A racing quadcopter's electronics and battery sit in a long open tub, which needs a cover that the pilot takes off by hand at every pack change. Measure from the rim's plane, on the centre line; x runs aft.

- Rim: x -126.3 to 90.5, half width 22.1 mm with 9.8 mm nose corners, narrowing from x 40 to 17.4 mm at the tail.
- Side walls are 41.4 mm apart inside and can spring. Recesses 14.4 mm long at x -86, -8 and 33 lie 3 to 5.7 mm below the rim and 0.9 mm deep.
- Ribs flank the front recesses, 14.4 mm apart.
- An upright 3 mm aerial stands at (-103, -12); a button at (-107, 10), 21 mm below the rim, must be reachable.
- A 10 mm battery strap at x 18.5, flat from y -12.8 to 15.2, may rise 0.1 mm above the rim. Rubber strands at (69.3, ±15.6) reach the rim at rest and rise up to 0.8 mm at full thrust, where a light touch is allowed.
- Propeller wash; 60 °C storage; 50 a year.

The cover has to come off by hand, so it snaps on. Three pairs of tabs reach 0.7 mm past the wall's inner face. They are short and stiff, 1.6 mm thick and 6 mm deep, and the tub's walls do the springing. Both faces of each barb slope: the lower one leads it in, and the 45 degree upper one lets a pull release it.

The tabs taper from 14 to 9 mm, so the front pair finds its way between the ribs and draws the lid into line.

The plate is 1.5 mm of PETG, printed outer face down, which leaves the tabs standing up without support. It stays 0.3 mm inside the rim along the straight sides. A 28 x 9 mm slot lets a thin stick reach the button, which lies too deep for a finger, and a 4 mm hole lets the lid lift off over the aerial. Shallow reliefs underneath, 0.3 mm for the strap and 0.75 mm for the rubber, keep both from propping it up; at full thrust the rubber may just touch.

The part in CadQuery (millimetres):

```python
"""Lid."""

import math
import cadquery as cq

SIDES = (-1, 1)
PITCH = 180
HALF = PITCH / 2
CRANK = 18  # the frame's rear bar, which the rubber strands cross, lies this far forward of the rear rotors
BAR = HALF - CRANK
SLOPE = math.atan(1 / 5)
DROP = 6.8
NOSE, TAIL = -126.5, 90.5
TUB_HALF = 22.3
TAIL_HALF = 17.6
TAPER_FROM = 40
NOSE_R = 10
WALL = 1.6
INNER_HALF = TUB_HALF - WALL
LUG_X = 18.5
REAR_BAR_X = BAR * math.cos(SLOPE) - DROP * math.sin(SLOPE)
LID_T = 1.5
LID_INSET = 0.5
LID_FLARE = 1.3  # its tail corners overhang the tub's
LID_SLOT = (-103, 10, 28, 9)  # x, y, length, width
LID_HOLE = (-103, -12, 4)  # x, y, diameter
SNAP_X = (-86, -8, 33)
SNAP_L, SNAP_T, SNAP_H, SNAP_CATCH, SNAP_PLAY = 14, 1.6, 6, 0.7, 0.2
SNAP_TAPER = 2.5
STRAP_RELIEF, LOOP_RELIEF = (13, 30, 0.3), (10, 4, 0.75)  # in its underside
REAR_LOOP_Y = 15.6
BATTERY_Y = 1.2


def plate():
    """The tub's outline, drawn in at the sides and the nose, as a plate."""
    half, end = TUB_HALF - LID_INSET, TAIL_HALF - LID_INSET + LID_FLARE
    front, back = NOSE + LID_INSET, TAIL + LID_INSET
    bow = ((back - TAPER_FROM) ** 2 + (half - end) ** 2) / (2 * (half - end))
    return (
        cq.Workplane("XY")
        .moveTo(back, -end)
        .radiusArc((TAPER_FROM, -half), bow)
        .lineTo(front, -half)
        .lineTo(front, half)
        .lineTo(TAPER_FROM, half)
        .radiusArc((back, end), bow)
        .close()
        .extrude(LID_T)
        .edges("|Z and <X").fillet(NOSE_R - LID_INSET)
        .edges("|Z and >X").fillet(1)
        .faces(">Z").chamfer(0.5)
    )


def barb():
    """Section of the lid's snap tab across the tub. The wall springs aside, the tab is stiff."""
    face = INNER_HALF - SNAP_PLAY
    tip = INNER_HALF + SNAP_CATCH
    root = 2.9
    return cq.Workplane("YZ").polyline([
        (face - SNAP_T, 0), (face - SNAP_T, -SNAP_H), (face - 0.2, -SNAP_H), (tip, -4.1),
        (tip, face - tip - root), (face, -root), (face, 0),
    ]).close()


def snap_tabs():
    """A pair, with tapered ends"""
    root, tip = SNAP_L / 2, SNAP_L / 2 - SNAP_TAPER
    ends = (
        cq.Workplane("XZ")
        .polyline([(-root, 1), (-root, -1), (-tip, -SNAP_H), (tip, -SNAP_H), (root, -1), (root, 1)])
        .close()
        .extrude(TUB_HALF, both=True)
    )
    return barb().extrude(SNAP_L, both=True).intersect(ends).mirror("XZ", union=True)


lid = (
    plate()
    .moveTo(*LID_SLOT[:2]).slot2D(*LID_SLOT[2:]).cutThruAll()
    .moveTo(*LID_HOLE[:2]).circle(LID_HOLE[2] / 2).cutThruAll()
    .moveTo(LUG_X, BATTERY_Y).rect(*STRAP_RELIEF[:2]).cutBlind(STRAP_RELIEF[2])
    .pushPoints([(REAR_BAR_X, s * REAR_LOOP_Y) for s in SIDES])
    .rect(*LOOP_RELIEF[:2]).cutBlind(LOOP_RELIEF[2])
)
for x in SNAP_X:
    lid = lid.union(snap_tabs().translate((x, 0, 0)))

result = lid
```
